Please design the plate that ends a U-shaped conveyor trough and bolts it to the next section or to an end plate. A rubber gasket, squeezed to 2 mm, seals the joint against dust.

All sizes are from the screw's axis. The trough is 172.5 mm to the inside and 175.5 to the outside, with a half-round bottom and straight walls up to 265 mm, where its top flanges fold outward to 225 mm and end in a lip 18 mm down. It is welded to the plate's back. The mating parts have holes for M10 bolts: on each side 195 mm out, at 0, 115 and 230 mm up, and five below on a 195 mm radius, 30 degrees apart. The bolts' washers are 18 mm across.

At most joints a flat bar lies on top at 265 mm, so nothing may stand higher, and the lower five bolts also hold a foot that carries up to 3 kN. The foot lies against the plate's back and is cut out round the trough to a 180 mm radius. Yearly need: 480.

A flat U does the whole job, so it is laser-cut from 8 mm S235 with its eleven 11 mm holes and needs no machining.

The inner edge follows the trough's inside at 172.5 mm, so no step catches material at the joint. The outer edge lies at 225 mm. That gives the gasket a face 52.5 mm wide, with the bolts near its middle: 22.5 mm from the inner edge and 30 from the outer. Between an 18 mm washer and the trough's wall there remain about 10 mm for the weld. The foot's edge leaves it only 4.5 mm, so the outside fillet is kept to a 3 mm leg, which suits the trough's 3 mm wall.

The plate spans at most 115 mm between bolts. The foot's 3 kN comes to 600 N for each of the five lower bolts, which is little for an M10.

The top ends flush at 265 mm, under the bar, and its outer corners are rounded to 3 mm.

CAD program (OpenSCAD, mm):

```openscad
// End flange.

$fn = 360;

THICK_PLATE = 8;
CORNER_R = 3;
CLEARANCE_HOLE = 11;  // for M10
SCREW_D = 315;
FLANGE_T = THICK_PLATE;
SCREW_CLEARANCE = 15;
TROUGH_R = SCREW_D / 2 + SCREW_CLEARANCE;
TROUGH_RISE = 265;  // from the axis to the top
TROUGH_W = 450;  // over the top flanges
JOINT_R = 195;
JOINT_PITCH = 115;
JOINT_STEP = 30;
SIDE_HOLES = [for (side = [-1, 1], k = [0:2]) [side * JOINT_R, k * JOINT_PITCH]];
BOTTOM_HOLES = [for (a = [JOINT_STEP:JOINT_STEP:180 - JOINT_STEP]) [JOINT_R * cos(a), -JOINT_R * sin(a)]];
JOINT_HOLES = concat(SIDE_HOLES, BOTTOM_HOLES);
eps = 0.01;

// A half round below the axis, with straight sides up to the trough's top.
module outside() {
    hull() {
        circle(r = TROUGH_W / 2);
        for (side = [-1, 1])
            translate([side * (TROUGH_W / 2 - CORNER_R), TROUGH_RISE - CORNER_R])
                circle(r = CORNER_R);
    }
}

// The same U at the trough's inner radius, open at the top.
module inside() {
    circle(r = TROUGH_R);
    translate([-TROUGH_R, 0])
        square([2 * TROUGH_R, TROUGH_RISE + eps]);
}

// The drilled U on which two sections meet.
module joint_face() {
    difference() {
        outside();
        inside();
        for (p = JOINT_HOLES)
            translate(p)
                circle(d = CLEARANCE_HOLE);
    }
}

linear_extrude(height = FLANGE_T)
    joint_face();
```
